Warm air from a robot vacuum's 75 W blower leaves a round duct and has to reach a group of slots in the body's rear wall without spreading inside the body. Measured along the common axis from the duct's end, the duct is 49.2 mm inside and 52.8 mm outside, the soft ring that holds the blower, 49 mm across and 34 mm inside, ends 4 mm within it and needs a stop, and the wall, which is curved, is 37.3 mm away at its nearest and 39 mm at its farthest. The slots lie within a circle of 30.4 mm, and a foam disc, 31.6 mm across and 10 mm thick, has to sit just before them to quieten the air. Yearly need: 300,000.

The air has to narrow from 49 to 30 mm within 37 mm, so the part is a plain funnel with a short straight mouth. ABS is enough for warm air at almost no pressure, and since the inside only narrows toward the outlet, a two-part mould forms it without slides.

A spigot 4 mm long enters the duct and swells at its root to 0.03 mm more than the duct's radius, so it holds by a light press. Its end face meets the soft ring and keeps the blower in place. A shoulder as wide as the duct sets the depth.

The mouth is 30.4 mm inside, the size of the slot group, and straight for the last 13 mm. The foam disc is about 1 mm larger and stays there by its own squeeze. The whole is 36.1 mm long from the shoulder, which leaves 1.2 mm to the wall at its nearest: too little for the spigot to work its way out. Walls are 1.6 mm at the spigot and the mouth, and thicker in the funnel between.

The mouth is flat and the wall curved, which leaves 1.2 to 2.9 mm between them. Left open, this gap would be about 220 mm² against the slots' 300 mm², and up to two fifths of the air could escape there into the body. The nozzle is therefore supplied with a second piece, a ring of soft foam, 31 mm inside, 38 mm outside and 3.5 mm thick, which is glued on the wall's inside round the slots before the wall goes on. The ring clears the slots and covers the outer 1.3 mm of the mouth's rim. The mouth sinks 0.6 mm into it where the gap is widest and 2.3 mm where it is narrowest, so the ring closes the gap all round.

The part in CadQuery (millimetres):

```python
"""Exhaust nozzle, and the foam ring that seals its mouth to the rear wall."""

import cadquery as cq

TIGHT = 0.03  # press fits; in plastics a knurl, a shoulder or a neighbour keeps the part as well
DUCT_R = 26.4
DUCT_Y = (65.9, 132.9, 169)

NOZZLE_LONG = DUCT_Y[2] - DUCT_Y[1]

r = DUCT_R - 1.8
nozzle = (
    cq.Workplane("XZ")
    .polyline([
        (r - 1.6, -4),
        (r - 0.02, -4),
        (r + TIGHT, 0),
        (DUCT_R, 0),
        (DUCT_R - 0.1, 2),
        (17, 24),
        (16.8, NOZZLE_LONG),
        (15.2, NOZZLE_LONG),
        (15.4, 23.3),
        (r - 1.7, 4),
    ])
    .close()
    .revolve(360, (0, 0, 0), (0, 1, 0))
)

result = nozzle  # the moulding alone
```
